This part locks a sliding harvest tube on a bioreactor's lid: tightened, it grips the tube; one turn back, the tube moves freely. It also sets the tube's lowest position, which keeps the tube's end 3.5 mm above the glass.

All heights are from the lid's top face. A steel gland stands there with an M12 x 1 male thread from 6 to 13 mm, above a hexagon that ends at 4 mm. On the gland's end, at 15 mm, sits a slit PEEK ferrule: 10.4 mm across for 1.5 mm, then a cone of 20° a side up to 20.5 mm. The tube is 6 mm thick. It carries a collar 8 mm across and 6 mm high, whose underside must stop at 23 mm.

The hose is pushed on with 30 N and comes down to 31 mm. Other fittings leave 13 mm round the axis. The thread is worked often and steamed at 121 °C. Make 300 a year.

One turned part does both jobs, gripping and stopping. Inside, a cone of 20° a side matches the ferrule, so tightening closes the slit evenly on the tube. Above the cone a recess, 8.4 mm wide and 6 mm deep, has its floor at 23 mm. The tube's collar sinks into it and lands there, and takes the 30 N of the hose without loading the ferrule.

The nut starts at 6 mm, 2 mm above the gland's hexagon. It therefore closes the ferrule before it can land there. Seven millimetres of thread are engaged.

I turn it from 16 mm hexagon bar in 316. The hexagon is 15 mm long, enough for fingers; above it the nut is only 12 mm across and ends at 29 mm, below the hose. Steel on steel would gall in a thread that is worked so often, so the nut is silver-plated.

CAD program (CadQuery, mm):

```python
"""Gland nut. Its cone closes the ferrule on the tube."""

from math import cos, radians, tan
import cadquery as cq

HEX = 16
GLAND_THREAD = 12
GLAND_H = 15
FERRULE_D = 10.4
FERRULE_LAND = 1.5
FERRULE_CONE = 20
GLAND_NUT_Z, GLAND_NUT_HEX, GLAND_NUT_H, GLAND_NUT_TAP = 6, 15, 23, 8
GLAND_BORE = 6.2
HARVEST_STOP_D = 8
HARVEST_STOP_Z = 23


def hexagon(flats, z0, z1):
    """A hexagon with its corners turned off."""
    blank = (
        cq.Workplane("XY", origin=(0, 0, z0))
        .circle(1.16 * flats / 2)
        .extrude(z1 - z0)
        .edges("%CIRCLE")
        .chamfer(0.09 * flats)
    )
    return (
        cq.Workplane("XY", origin=(0, 0, z0))
        .polygon(6, flats / cos(radians(30)))
        .extrude(z1 - z0)
        .intersect(blank)
    )


GLAND_CEILING, GLAND_NUT_TOP = GLAND_H + 2, GLAND_NUT_Z + GLAND_NUT_H
FERRULE_TAPER = 2 * tan(radians(FERRULE_CONE))
GLAND_CONE_END = GLAND_H + FERRULE_LAND + (FERRULE_D - GLAND_BORE) / FERRULE_TAPER

top = GLAND_NUT_Z + GLAND_NUT_HEX
mouth = GLAND_BORE + FERRULE_TAPER * (GLAND_CONE_END - GLAND_CEILING)

thread = (
    cq.Workplane("XY", origin=(0, 0, top))
    .circle(GLAND_THREAD / 2)
    .extrude(GLAND_NUT_TOP - top)
    .faces(">Z")
    .edges()
    .chamfer(1)
)

bore = (
    cq.Workplane("XZ")
    .polyline([
        (0, GLAND_NUT_Z),
        (GLAND_THREAD / 2, GLAND_NUT_Z),
        (GLAND_THREAD / 2, GLAND_NUT_Z + GLAND_NUT_TAP),
        ((GLAND_THREAD - 1) / 2, GLAND_NUT_Z + GLAND_NUT_TAP),
        ((GLAND_THREAD - 1) / 2, GLAND_CEILING),
        (mouth / 2, GLAND_CEILING),
        (GLAND_BORE / 2, GLAND_CONE_END),
        (GLAND_BORE / 2, HARVEST_STOP_Z),
        ((HARVEST_STOP_D + 0.4) / 2, HARVEST_STOP_Z),
        ((HARVEST_STOP_D + 0.4) / 2, GLAND_NUT_TOP),
        (0, GLAND_NUT_TOP),
    ])
    .close()
    .revolve(360, (0, 0, 0), (0, 1, 0))
)

nut = hexagon(HEX, GLAND_NUT_Z, top).union(thread).cut(bore)

result = nut
```
